The front of a robot's electronics box needs a cover with a view for its depth camera. Take the middle of the box's floor as datum. Side walls, 12 mm thick with outer faces at ±212 mm, have M4 threads in their ends at ±206 mm, heights 31 and 75. A top plate spans heights 76 to 88. The camera, 90 x 25 mm, sits at height 54 with its outer lenses 32 mm each side of the middle; their glass is 5.5 mm behind the ends of the walls, and they must see 45 degrees sideways and 30 degrees up and down. A black frame, 110 x 45 mm, surrounds the camera. A fanless computer inside needs air from the front. Twenty panels a year, no load but handling.

This is a cover, so 2 mm 5052 sheet is enough, cut by laser with its window and holes in one run. It needs no bends, because four screws into the walls hold it flat.

The window is 100 x 45 mm with 8 mm corners. Its front edge lies 7.5 mm ahead of the glass and 18 mm beside an outer lens, so the view opens to atan(18/7.5) = 67 degrees, well past the 45 asked. Up and down there is more still. The black frame is wider than the window, so no bare edge shows at the sides.

For air I leave the bottom open instead of cutting vents: the panel starts 17 mm above the floor, which makes a slot across the whole box. It ends at height 84, overlapping the top plate. At 424 mm it is flush with the walls' outer faces.

The part in OpenSCAD (millimetres):

```openscad
/*
Front panel.

x runs across the box from its middle, y up from the ground, z outward from the ends of the walls. The box's floor, the brief's datum, lies at y = 276.
*/

$fn = 96;

eps = 0.01;

CLEARANCE = 4.5;  // for an M4 screw

BOX_Y = 200;
BOX_T = 12;
PANEL_T = 2;
PANEL_LOW = 293;
PANEL_TOP = 360;
PANEL_R = 1;
PANEL_SCREW_Z = [307, 351];
WINDOW = [100, 45];
WINDOW_R = 8;
WINDOW_Z = 330;

// A centred rectangle with corners of radius r.
module rounded_rectangle(size, r) {
    offset(r = r)
        square([size.x - 2 * r, size.y - 2 * r], center = true);
}

module panel_outline() {
    translate([0, (PANEL_LOW + PANEL_TOP) / 2])
        rounded_rectangle([2 * (BOX_Y + BOX_T), PANEL_TOP - PANEL_LOW], PANEL_R);
}

module panel_holes() {
    for (side = [-1, 1], y = PANEL_SCREW_Z)
        translate([side * (BOX_Y + BOX_T / 2), y, -eps])
            cylinder(d = CLEARANCE, h = PANEL_T + 2 * eps);
}

module window() {
    translate([0, WINDOW_Z, -eps])
        linear_extrude(PANEL_T + 2 * eps)
            rounded_rectangle(WINDOW, WINDOW_R);
}

difference() {
    linear_extrude(PANEL_T)
        panel_outline();
    panel_holes();
    window();
}
```
